- Closes the gear room of a micro servo, carries the output's upper bearing and fixes the servo to a panel.
- Datum: z = 0 at the mounting face, which is also the joint with the 22.7 x 12.0 mm case below; x = 0 mid-length, axes at y = 0.
- Mounting: 2 mm screws at x = ±14.
- Output, x = 5.4: wheel 9.4 mm, z = 4.5 to 8.4; shoulder 5.7 mm to 8.8; neck 4.9 mm above. Up to 90 N sideways.
- Its lug (radius 3.2 to 4.68, 38 degrees wide, top z = 9.3) points to +x at mid-travel and must stop at ±100 degrees, bearing 0.176 N m.
- Gear pin, x = -0.4: 1.2 mm, ends at z = 9.9, about 30 N sideways. Wheels on it, and one under the output wheel, measure up to 9.7 mm across and end by z = 4.2; above them a 3.76 mm pinion on the pin goes on to z = 8.4.
- Lever hub above z = 11.7.
- Case pegs 1.8 x 0.6, with 1 mm screws rising to z = 4.5, at (±10, ±4.65).
- 0 to 55 degrees C; 1,000,000 yearly.

The output's bearing and the pin's upper seat must line up with seats in another piece, so location comes first. One round socket and one slot, both 1.82 mm wide, fit two of the pegs; the other two sockets are 2.0 mm and only clear.

It is injection moulded in polycarbonate, opening at the rim. Everything inside hangs from the ceiling, so nothing is undercut: the 4.96 mm collar, the 1.22 mm pin seat and two stop ribs. The collar bears over 1.6 mm, so 90 N gives 90 / (4.9 x 1.6) = 11 MPa.

Only the output and the pin need the full height. A two-lobed tower rises round them, and the rest of the roof stays 4 mm lower. Walls are about 1 mm throughout.

The tabs are 2.5 mm thick, cored 1.4 mm deep from below to keep the section even, with small gussets at their roots. Each 2.3 mm screw hole opens to the tab's end through a 1.4 mm slot.

CAD program (FreeCAD, mm):

```python
"""Top cover. Gear housing with the two-lobed tower and the mounting tabs.

Here z = 0 is the servo's underside; the brief's z = 0, the mounting face, is at DECK_Z = 16.
"""

import FreeCAD as App
import Part
from FreeCAD import Vector
from math import acos, asin, atan2, cos, degrees, radians, sin, tan

LENGTH, WIDTH, CORNER_R = 22.9, 12.2, 0.4  # at the lower seam, where the case is widest
SEAM_Z, DECK_Z, ROOF_Z, TOWER_Z = 5.1, 16.0, 22.6, 26.6
WALL = 1.1
TOWER_WALL = 0.95
TOWER_ROOF = 1.0
DRAFT = 0.5
COVER_DRAFT = 0.6
DECK_INSET = (DECK_Z - SEAM_Z) * tan(radians(DRAFT))
DECK_LENGTH, DECK_WIDTH = LENGTH - 2 * DECK_INSET, WIDTH - 2 * DECK_INSET
TOWER_D, WAIST_R = 11.7, 1.5
LOBE_D = 6.1
CEILING_Z, TOWER_CEILING_Z = ROOF_Z - WALL, TOWER_Z - TOWER_ROOF
CEILING_STEP_X, CEILING_STEP = -4.4, 0.15
EJECTOR_D, EJECTOR_MARK = 1.8, 0.05
EJECTORS = [(-7.8, 2.6), (-7.8, -2.6), (-0.2, 4.0), (-0.2, -4.0)]
EDGE_R = 0.2
TAB_SPAN, TAB_T, TAB_POCKET = 32.2, 2.5, 1.4
MOUNT_PITCH, MOUNT_D, MOUNT_SLOT, MOUNT_RIM = 28.0, 2.3, 1.4, 1.1
TAB_ROOT_R = 0.3
TAB_EJECTOR_D, TAB_EJECTOR_X, TAB_EJECTOR_Y = 1.5, 13.2, 3.6
SCREW_X, SCREW_Y = 10.0, 4.65
CORNERS = [(sx * SCREW_X, sy * SCREW_Y) for sx in (1, -1) for sy in (1, -1)]
SCREW_L = 20.0
SCREW_PILOT_D = 0.85
SCREW_SEAT_Z = 0.5
POST_D = 3.2
SOCKET_D = 2.0
SOCKET_H = 0.65
LOCATOR_D = 1.82
ROUND_CORNER, SLOT_CORNER, CLEAR_CORNERS = CORNERS[1], CORNERS[3], CORNERS[::2]
GEAR_CENTRES = 5.8
WHEEL_TIP_D = 9.4  # of the output gear
OUTPUT_X = 5.4
PIN_X = OUTPUT_X - GEAR_CENTRES
PAD_H, WHEEL_GAP, END_PLAY = 0.1, 0.3, 0.15
WHEEL_W = [0.7, 0.9, 1.9, 3.9]  # shared out by load
WHEEL_Z = [DECK_Z + PAD_H + sum(WHEEL_W[:k]) + k * WHEEL_GAP for k in range(4)]
WHEEL_ROOM_D = 10.15
PIN_L = 12.0
PIN_Z = 13.9
PIN_END_ROOM = 0.15
PIN_SEAT_D = 1.22
PIN_BOSS_D = 3.2
PIN_LEAD = 0.15
NECK_BORE = 4.96
COLLAR_D = 6.1
TOWER_DISH_D, TOWER_DISH = 7.8, 0.05
SHOULDER_H = 0.4
TRAVEL, OVERTRAVEL = 180, 10  # hard stops' angle
LUG_ARC = 38
STOP_ARC = 28
GEARS_TOP_Z = WHEEL_Z[3] + WHEEL_W[3]


def polar(radius, angle):
    return Vector(radius * cos(radians(angle)), radius * sin(radians(angle)), 0)


def closed(arcs):
    """A closed wire through arcs (centre, radius, start angle, end angle), with lines across the gaps."""
    points = [[centre + polar(radius, a) for a in (start, (start + end) / 2, end)] for centre, radius, start, end in arcs]
    edges = []
    for k, (first, middle, last) in enumerate(points):
        before = points[k - 1][2]
        if (first - before).Length > 1e-6:
            edges.append(Part.makeLine(before, first))
        edges.append(Part.Arc(first, middle, last).toShape())
    return Part.Wire(edges)


def prism(outline, x, y, z, height):
    return Part.Face(outline.translated(Vector(x, y, z))).extrude(Vector(0, 0, height))


def drafted(outline, start, end, angle, end_r=0.0):
    """A prism between two heights that narrows from start to end by the draft angle; end_r rounds its far edge.

    outline is a function that gives the wire for an inset.
    """
    near = outline(0).translated(Vector(0, 0, start))
    far = outline((end - start) * tan(radians(angle))).translated(Vector(0, 0, end))
    solid = Part.makeLoft([near, far], True, True)
    if end_r:
        solid = solid.makeFillet(end_r, [e for e in solid.Edges if abs(e.CenterOfMass.z - end) < 0.01])
    return solid


def taper_pin(diameter, length):
    """The room that a drafted core pin leaves: it narrows upwards from z = 0."""
    return Part.makeCone(diameter / 2, diameter / 2 - length * tan(radians(DRAFT)), length)


def rounded_rectangle(length, width, radius):
    x, y = length / 2 - radius, width / 2 - radius
    return closed([
        (Vector(x, y, 0), radius, 0, 90),
        (Vector(-x, y, 0), radius, 90, 180),
        (Vector(-x, -y, 0), radius, 180, 270),
        (Vector(x, -y, 0), radius, 270, 360),
    ])


def case_outline(length, width, inset):
    return rounded_rectangle(length - 2 * inset, width - 2 * inset, CORNER_R - inset)


def sector(inner_r, outer_r, middle, arc):
    start, end = middle - arc / 2, middle + arc / 2
    return closed([(Vector(), inner_r, start, end), (Vector(), outer_r, end, start)])


def tower_outline(inset):
    """The tower round the output and its lobe round the pin, blended at the waist."""
    tower_r, lobe_r, waist_r = TOWER_D / 2 - inset, LOBE_D / 2 - inset, WAIST_R + inset
    to_tower, to_lobe, apart = tower_r + waist_r, lobe_r + waist_r, OUTPUT_X - PIN_X
    on_lobe = degrees(acos((to_lobe**2 + apart**2 - to_tower**2) / (2 * to_lobe * apart)))
    waist = Vector(PIN_X, 0, 0) + polar(to_lobe, on_lobe)
    on_tower = degrees(atan2(waist.y, waist.x - OUTPUT_X))
    return closed([
        (Vector(OUTPUT_X, 0, 0), tower_r, -on_tower, on_tower),
        (waist, waist_r, on_tower - 180, on_lobe - 180),
        (Vector(PIN_X, 0, 0), lobe_r, on_lobe, 360 - on_lobe),
        (Vector(waist.x, -waist.y, 0), waist_r, 180 - on_lobe, 180 - on_tower),
    ])


def room_outline(length, width, inset):
    """A room of the case, with the screw posts left standing in its corners."""
    post, reach = Vector(SCREW_X, SCREW_Y, 0), POST_D / 2 + CORNER_R
    end_angle = 90 - degrees(asin((SCREW_X - length / 2 + CORNER_R) / reach))
    side_angle = degrees(asin((SCREW_Y - width / 2 + CORNER_R) / reach))
    corner = [
        (post - polar(reach, end_angle), CORNER_R - inset, 0, end_angle),
        (post, POST_D / 2 + inset, 180 + end_angle, 180 + side_angle),
        (post - polar(reach, side_angle), CORNER_R - inset, side_angle, 90),
    ]
    half = corner + [(Vector(-c.x, c.y, 0), r, 180 - end, 180 - start) for c, r, start, end in reversed(corner)]
    return closed(half + [(Vector(-c.x, -c.y, 0), r, start + 180, end + 180) for c, r, start, end in half])


def keyhole(diameter, width, height):
    """A screw hole in the tab at +x, with its slot out to the tab's end."""
    return [
        Part.makeCylinder(diameter / 2, height, Vector(MOUNT_PITCH / 2, 0, DECK_Z)),
        Part.makeBox(TAB_SPAN - MOUNT_PITCH, width, height, Vector(MOUNT_PITCH / 2, -width / 2, DECK_Z)),
    ]


tab_top = DECK_Z + TAB_T
tabs = drafted(lambda inset: case_outline(TAB_SPAN, DECK_WIDTH, inset), DECK_Z, tab_top, COVER_DRAFT)
deck = drafted(lambda inset: case_outline(DECK_LENGTH, DECK_WIDTH, inset), DECK_Z, ROOF_Z, COVER_DRAFT, EDGE_R)
tower = drafted(tower_outline, ROOF_Z - 2 * EDGE_R, TOWER_Z, COVER_DRAFT, EDGE_R)
cover = tabs.fuse(deck).removeSplitter().fuse(tower).removeSplitter()

# Gussets at the tabs' roots
root_x = DECK_LENGTH / 2 - TAB_T * tan(radians(COVER_DRAFT))
gusset_y = DECK_WIDTH / 2 - CORNER_R - 0.05
gussets = []
for side in (1, -1):
    foot = Vector(side * (root_x + TAB_ROOT_R), -gusset_y, tab_top)
    head = Vector(side * (root_x - 0.1), -gusset_y, tab_top + TAB_ROOT_R + 0.1)
    heel = Vector(side * (root_x - 0.1), -gusset_y, tab_top)
    gussets.append(Part.Face(Part.makePolygon([foot, head, heel, foot])).extrude(Vector(0, 2 * gusset_y, 0)))
cover = cover.multiFuse(gussets).removeSplitter()

# Gear room, relieved round the wheels, and the tower's room over it
cover = cover.cut(drafted(lambda inset: room_outline(DECK_LENGTH - 2 * WALL, DECK_WIDTH - 2 * WALL, inset), DECK_Z, CEILING_Z, DRAFT))
for x in (PIN_X, OUTPUT_X):
    cover = cover.cut(taper_pin(WHEEL_ROOM_D, CEILING_Z - DECK_Z).translated(Vector(x, 0, DECK_Z)))
cover = cover.cut(drafted(lambda inset: tower_outline(TOWER_WALL + inset), CEILING_Z, TOWER_CEILING_Z, DRAFT))
step_x = -DECK_LENGTH / 2 + WALL / 2
step = Part.makeBox(CEILING_STEP_X - step_x, DECK_WIDTH - WALL, CEILING_STEP, Vector(step_x, -(DECK_WIDTH - WALL) / 2, CEILING_Z - CEILING_STEP))
cover = cover.fuse(step).removeSplitter()
cover = cover.cut([
    Part.makeCylinder(EJECTOR_D / 2, EJECTOR_MARK, Vector(x, y, CEILING_Z - CEILING_STEP * (x < CEILING_STEP_X)))
    for x, y in EJECTORS
])

# Output bearing, pin socket and travel stops hang from the tower's ceiling; only the collar meets the output gear when it lifts
collar_z = GEARS_TOP_Z + SHOULDER_H + END_PLAY
collar = Part.makeCylinder(COLLAR_D / 2, TOWER_CEILING_Z - collar_z, Vector(OUTPUT_X, 0, collar_z))
stop_angle = TRAVEL / 2 + OVERTRAVEL + LUG_ARC / 2 + STOP_ARC / 2
stop_z = GEARS_TOP_Z + WHEEL_GAP
stops = [
    prism(sector(COLLAR_D / 2, (TOWER_D - TOWER_WALL) / 2, side * stop_angle, STOP_ARC), OUTPUT_X, 0, stop_z, TOWER_CEILING_Z - stop_z)
    for side in (1, -1)
]
boss = Part.makeCylinder(PIN_BOSS_D / 2, TOWER_CEILING_Z - stop_z, Vector(PIN_X, 0, stop_z))
boss_z = GEARS_TOP_Z + END_PLAY
boss_end = Part.makeCylinder(PIN_BOSS_D / 2, stop_z - boss_z, Vector(PIN_X, 0, boss_z))
boss_end = boss_end.cut(Part.makeCylinder(WHEEL_TIP_D / 2 + END_PLAY, stop_z - boss_z, Vector(OUTPUT_X, 0, boss_z)))
cover = cover.fuse(collar).removeSplitter()
cover = cover.multiFuse(stops + [boss]).removeSplitter()
cover = cover.fuse(boss_end).removeSplitter()
cover = cover.cut([
    Part.makeCylinder(TOWER_DISH_D / 2, TOWER_DISH, Vector(OUTPUT_X, 0, TOWER_Z - TOWER_DISH)),
    Part.makeCylinder(NECK_BORE / 2, TOWER_Z - GEARS_TOP_Z, Vector(OUTPUT_X, 0, GEARS_TOP_Z)),
])
cover = cover.cut([
    Part.makeCylinder(PIN_SEAT_D / 2, PIN_Z + PIN_L + PIN_END_ROOM - boss_z, Vector(PIN_X, 0, boss_z)),
    Part.makeCone(PIN_SEAT_D / 2 + PIN_LEAD, PIN_SEAT_D / 2, PIN_LEAD, Vector(PIN_X, 0, boss_z)),
])

# Peg sockets and the screws' pilot holes
sockets = [
    Part.makeCylinder(LOCATOR_D / 2, SOCKET_H, Vector(*ROUND_CORNER, DECK_Z)),
    prism(rounded_rectangle(SOCKET_D, LOCATOR_D, LOCATOR_D / 2), *SLOT_CORNER, DECK_Z, SOCKET_H),
]
sockets += [Part.makeCylinder(SOCKET_D / 2, SOCKET_H, Vector(x, y, DECK_Z)) for x, y in CLEAR_CORNERS]
cover = cover.cut(sockets)
cover = cover.cut([
    Part.makeCylinder(SCREW_PILOT_D / 2, SCREW_SEAT_Z + SCREW_L + 0.6 - DECK_Z, Vector(x, y, DECK_Z))
    for x, y in CORNERS
])

# Tabs: cored from below, each with a slotted screw hole
pocket_l = (TAB_SPAN - DECK_LENGTH) / 2 - WALL
pocket = prism(rounded_rectangle(pocket_l, DECK_WIDTH - 2 * WALL, 0.3), (DECK_LENGTH + pocket_l) / 2, 0, DECK_Z, TAB_POCKET)
pocket = pocket.cut(keyhole(MOUNT_D + 2 * MOUNT_RIM, MOUNT_SLOT + 2 * MOUNT_RIM, TAB_POCKET))
cores = keyhole(MOUNT_D, MOUNT_SLOT, TAB_T) + [pocket]
cores += [
    Part.makeCylinder(TAB_EJECTOR_D / 2, EJECTOR_MARK, Vector(TAB_EJECTOR_X, y, DECK_Z + TAB_POCKET))
    for y in (TAB_EJECTOR_Y, -TAB_EJECTOR_Y)
]
cover = cover.cut(cores)
cover = cover.cut([core.mirror(Vector(0, 0, 0), Vector(1, 0, 0)) for core in cores])

result = cover.removeSplitter()
Part.show(result)
```
